- The driven half of a circulator's pump wheel: it carries the vanes, and a separate shroud closes them in front.
- Datum: the shaft's front end, with distances running back from it.
- Shaft: 11.96 mm across, with a flat 4.98 mm from the axis. The flat ends in a shoulder at 12 mm. A circlip's rear face stands at 3 mm.
- Shroud: its wet face lies 4 mm in front of the datum at 16 mm radius and 0.5 mm behind it at 34.5 mm. It can take the vanes' edges 0.6 mm deep.
- Room: 37 mm radius. A fixed plate stands at 17.5 mm, but has a well 42 mm wide that reaches to 29 mm.
- Duty: 3,300 rpm, clockwise seen from the front, 0.35 N m at most, at least 7.5 m of head at no flow.
- Water at 2 to 110 °C.
- Yearly need: 100,000.

At 69 mm diameter the tip runs at 11.9 m/s, and 0.6 u²/g gives about 8.7 m of head. Six vanes curve backward. They are 10 mm high at the eye and 5.5 mm at the tip, plus 0.6 mm of tongue that enters the shroud and centres it.

Hot water rules out most cheap plastics, so I use PPS with 40% glass. Left open in front, the wheel comes straight out of an injection mould, with 1° of draft on the vanes.

The hub is 15 mm long, starts at the circlip and runs back into the well. Its bore is 11.9 mm, 0.06 mm tight, and has its own flat over 9 mm. A shoulder at the flat's end stops it on the shaft. At 0.35 N m the flat's edge sees about 350 / (9 × 3.3² / 3) = 11 MPa, which is low for this plastic.

The model, in build123d:

```python
"""Impeller. z runs back from the front of its disc, 6 mm behind the shaft's front end.

The constants in _Y count from the pipe's axis, 8.5 mm in front of the shaft's front end.
"""

import functools
from build123d import *

NECK_Y = -10
EYE_D = 32
IMPELLER_D, IMPELLER_Y, IMPELLER_T, HUB_D, HUB_BORE, HUB_FRONT, HUB_BACK = 69, 14.5, 2, 17.5, 11.9, 3, 12
VANES, VANE_ENTRY, VANE_EXIT, VANE_TONGUE, SHROUD_FRONT = 6, 10, 5.5, 0.6, NECK_Y + 1.6 - IMPELLER_Y
SHAFT_D = 12
SHAFT_Y = 8.5
FLAT_X = 5
FLAT_L = 12
UP = (Align.CENTER, Align.CENTER, Align.MIN)
CUT = Mode.SUBTRACT


def outline(*corners):
    """A face through corners (u, v), or (u, v, radius) where they are rounded."""
    with BuildSketch() as flat:
        with BuildLine():
            FilletPolyline([c[:2] for c in corners], radius=[sum(c[2:]) for c in corners], close=True)
        make_face()
    return flat.sketch


def turned(*corners, axis=Axis.Z, arc=360):
    """An outline of (radius, height) revolved about the axis."""
    with BuildPart() as body:
        with BuildSketch(Plane.XZ if axis == Axis.Z else Plane.XY if axis == Axis.Y else Plane.YX):
            add(outline(*corners))
        revolve(axis=axis, revolution_arc=arc)
    return body.part


def passage(depth=0):
    """The room between the impeller's disc and its shroud, reaching so deep into the shroud."""
    tip, eye = IMPELLER_D / 2, EYE_D / 2
    return turned((0, 0), (tip, 0), (tip - 0.1, -VANE_EXIT - depth), (eye, -VANE_ENTRY - depth, 4), (eye - 0.2, SHROUD_FRONT), (0, SHROUD_FRONT))


@functools.cache
def vanes():
    """Curved backward, 23 degrees at the tip; their tongues centre the shroud and are welded in its grooves."""
    with BuildPart() as blades:
        with BuildSketch(mode=Mode.PRIVATE) as vane:
            with BuildLine(mode=Mode.PRIVATE):
                camber = ThreePointArc([Vector(r, 0).rotate(Axis.Z, a) for r, a in ((EYE_D / 2 - 2, 0), (25, -59), (IMPELLER_D / 2 - 0.4, -92))])
            SlotArc(camber, IMPELLER_T)
        with BuildSketch(), PolarLocations(0, VANES):
            add(vane.sketch)
        extrude(amount=-VANE_ENTRY - VANE_TONGUE, taper=1)
        add(passage(VANE_TONGUE), mode=Mode.INTERSECT)
    return blades.part


def flatted(d, length, flat, flat_length):
    """A round with a driving flat on its first length."""
    with BuildPart() as rod:
        Cylinder(d / 2, length, align=UP)
        with Locations((flat + d / 2, 0, 0)):
            Box(d, d, flat_length, align=UP, mode=CUT)
    return rod.part


tip, hub, tight = IMPELLER_D / 2, HUB_D / 2, (SHAFT_D - HUB_BORE) / 2
with BuildPart() as impeller:
    add(vanes())
    add(turned((0, -HUB_FRONT), (hub - 0.3, -HUB_FRONT), (hub, 0, 2), (tip, 0), (tip, IMPELLER_T), (hub, IMPELLER_T, 1),
               (hub - 0.2, HUB_BACK), (HUB_BORE / 2 + 0.4, HUB_BACK), (HUB_BORE / 2, HUB_BACK - 1), (0, HUB_BACK - 1)))
    with Locations((0, 0, SHAFT_Y - IMPELLER_Y)):  # tight on the shaft and on its flat
        add(flatted(HUB_BORE, 2 * FLAT_L, FLAT_X - tight, FLAT_L), mode=CUT)

result = impeller.part
```
